A tubular handrail runs along each side of a small tracked vehicle's deck. This part carries the rail at three places a side.

Measure from the corner where the deck's upright side wall meets the flat flange below it:

- The deck's top is 106.5 mm up. The wall rounds over into it with a radius of 7 mm.
- The rail is a 16 mm steel tube. Its axis runs 17 mm outboard and 143.5 mm up.
- M6 hexagon bolts hold the flange down on a line 31 mm outboard. One of them stands almost level with a post, and its head needs a few millimetres of room.
- Wall, flange and rail are weldable steel, 3 mm thick or less.
- Someone steadying the vehicle may pull sideways with 300 N.

Six are needed for the one vehicle.

The post stands on edge against wall and flange, so a sideways pull bends it across its width. It is cut by laser from 10 mm S235 and welded on. A flat blank needs no tooling, which suits six pieces.

The foot is only 20 mm wide. An M6 head reaches in to about 25 mm from the wall, so some 5 mm stays free beside the bolt. Higher up the post widens to 27 mm to get under the rail.

The top ends 4 mm below the rail's axis. A 16.3 mm circle cuts a saddle about 4 mm deep there. The tube drops in from above and is welded along both sides, with no need to thread it through holes.

The wall stops supporting the post where it begins to round over, 7 mm below the deck's top. From there 300 N on a lever of 44 mm gives 13 N m. Over a 26 × 10 section that is 12 MPa.

CAD program (build123d, mm):

```python
"""Rail post. X runs outboard from the wall, Y up from the ground: the corner of wall and flange lies at (0, 408.5)."""

from build123d import *

THROUGH = 2000
WELD_PLAY = 0.3  # the saddle's diameter over the rail's
RIVET_HEAD_T = 1.5
TUB_TOP = 364
FENDER_H = 40
FLANGE_T = 3
GASKET_H = TUB_TOP + FENDER_H
FLANGE_TOP = GASKET_H + RIVET_HEAD_T + FLANGE_T
DECK_HALF = 243
RAIL_D = 16
RAIL_OUT = 260
RAIL_H = 552
POST_T = 10


def outline(*points, plane=Plane.XY):
    """A polygon; a third number rounds that corner."""
    with BuildSketch(plane) as sketch:
        Polygon(*[p[:2] for p in points], align=None)
        for x, y, radius in (p for p in points if len(p) > 2):
            fillet(sketch.vertices().sort_by_distance((x, y, 0))[0], radius)
    return sketch.sketch


def sheet(sketch, thickness, mode=Mode.ADD):
    extrude(sketch, thickness, dir=(0, 0, 1), mode=mode)


def rods(diameter, starts, way, length, mode=Mode.ADD):
    with Locations(*[Plane(start, z_dir=way).location for start in starts]):
        Cylinder(diameter / 2, length, align=(Align.CENTER, Align.CENTER, Align.MIN), mode=mode)


def holes(diameter, points, way=(0, 0, 1), depth=None):
    """Holes from these points along way, or right through."""
    rods(diameter, [Vector(*point) - Vector(way) * (0 if depth else THROUGH / 2) for point in points], way, depth or THROUGH, Mode.SUBTRACT)


wide = RAIL_OUT - DECK_HALF + RAIL_D / 2
with BuildPart() as part:
    sheet(outline((0, FLANGE_TOP), (wide - 5, FLANGE_TOP), (wide + 2, RAIL_H - 30), (wide + 2, RAIL_H - 4), (0, RAIL_H - 4)), POST_T)
    holes(RAIL_D + WELD_PLAY, [(RAIL_OUT - DECK_HALF, RAIL_H)])

result = part.part
```
